Each breaker needs a plate on its front cover for the rating, readable with the cubicle's door shut. The cover is flat painted steel, 1.5 mm thick.

Measured from the cover's vertical centreline and the bottom edge of the breaker's side plates, the cover has four 2.1 mm holes for the plate, at x = 26 and 82.5, z = 185 and 261. The plate must stay on for the life of the breaker.

Its surroundings limit it. The slot in which the operating handle swings ends at x = 12. The cover's flat face ends at x = 91, where the edge begins to round. A screw's washer comes down to z = 272, and the window of the trip indicator reaches up to z = 114.

Nothing loads the plate beyond wiping and the odd knock. The room is indoors. We build 2,000 breakers a year with one plate each.

The plate only has to lie flat and stay put, so it is a plain sheet of 5052 aluminium, 0.5 mm thick, held by four 2 mm rivets through 2.1 mm holes. Aluminium will not bleed rust where the paint is scratched.

It measures 64.5 × 96 mm, from x = 22 to 86.5 and z = 170 to 266. This leaves 10 mm to the handle's slot, 4.5 mm to the start of the rounded edge and 6 mm to the screw's washer. The rivets sit 4 mm from the sides, twice their diameter, so the thin sheet does not tear out. The lower pair stands 15 mm above the bottom edge.

The corners are rounded to 1.5 mm so that they do not catch a cloth. The outline and holes are laser-cut in one go; 2,000 a year do not call for a blanking die. The face is painted, and the rating is still to be marked on it.

The part in CadQuery (millimetres):

```python
"""Rating plate."""

import cadquery as cq

RATING_PLATE = (22, 86.5, 170, 266)
PLATE_RIVETS = [(x, z) for x in (26, 82.5) for z in (185, 261)]

u0, u1, v0, v1 = RATING_PLATE

result = (
    cq.Workplane("XZ")
    .center((u0 + u1) / 2, (v0 + v1) / 2)
    .rect(u1 - u0, v1 - v0)
    .extrude(0.5)
    .edges("|Y")
    .fillet(1.5)
    .cut(cq.Workplane("XZ").pushPoints(PLATE_RIVETS).circle(2.1 / 2).extrude(0.5))
)
```
